A drone's battery is lowered by hand between two long rollers, one on each side, and we need the axle for them. There are two per drone, 300 a year.

Datum: the middle of the axle. Two upright 2 mm plates stand square to it, with their facing sides 121 mm apart. Each has a 4.5 mm hole on the axis, reached from outside. The roller is a plain tube, 14 mm outside and 120.2 mm long. It must turn freely, and its bore will be made to suit you, provided at least 2.5 mm of wall remains.

The worst case is the 11.5 kg pack leaning its full weight, 113 N, on the middle of one roller. The place gets wet. The axle should also hold the plates at their distance.

A plain bar does this job: 8 mm bright 6061-T6, sawn to 121 mm. Its square ends butt against both plates, so it spaces them as well as carrying the roller.

With 113 N in the middle of a 121 mm span the bending is 3.4 N m. On 50 mm³ that is 68 MPa, about a quarter of the alloy's yield. The roller can be bored 8.4 mm, which leaves 2.8 mm of wall and 0.4 mm of running play.

Each end is drilled 13 mm deep and tapped M4 for 10 mm. A short screw through the plate's 4.5 mm hole holds it, with no shoulder to turn and no nut to reach behind the battery. The bar keeps its drawn surface as the running face.

The part in CadQuery (millimetres):

```python
"""Roller axle."""

import cadquery as cq

G14 = 13.16
G18 = 9.73
TAP_DRILL = {2.5: 2.05, 3: 2.5, 4: 3.3, 5: 4.2, 6: 5, 8: 6.8, G14: 11.8, G18: 8.8}
DECK_Y = 226
THICK_SHEET = 2
CROSS_MEMBER_Y = -103
CRADLE_SPAN = DECK_Y + CROSS_MEMBER_Y - THICK_SHEET
AXLE_D = 8

axle = cq.Workplane("XY").circle(AXLE_D / 2).extrude(CRADLE_SPAN / 2, both=True)
for end in (">Z", "<Z"):
    axle = axle.faces(end).workplane(centerOption="CenterOfBoundBox").cboreHole(TAP_DRILL[4], 4, 10, depth=13)

result = axle
```
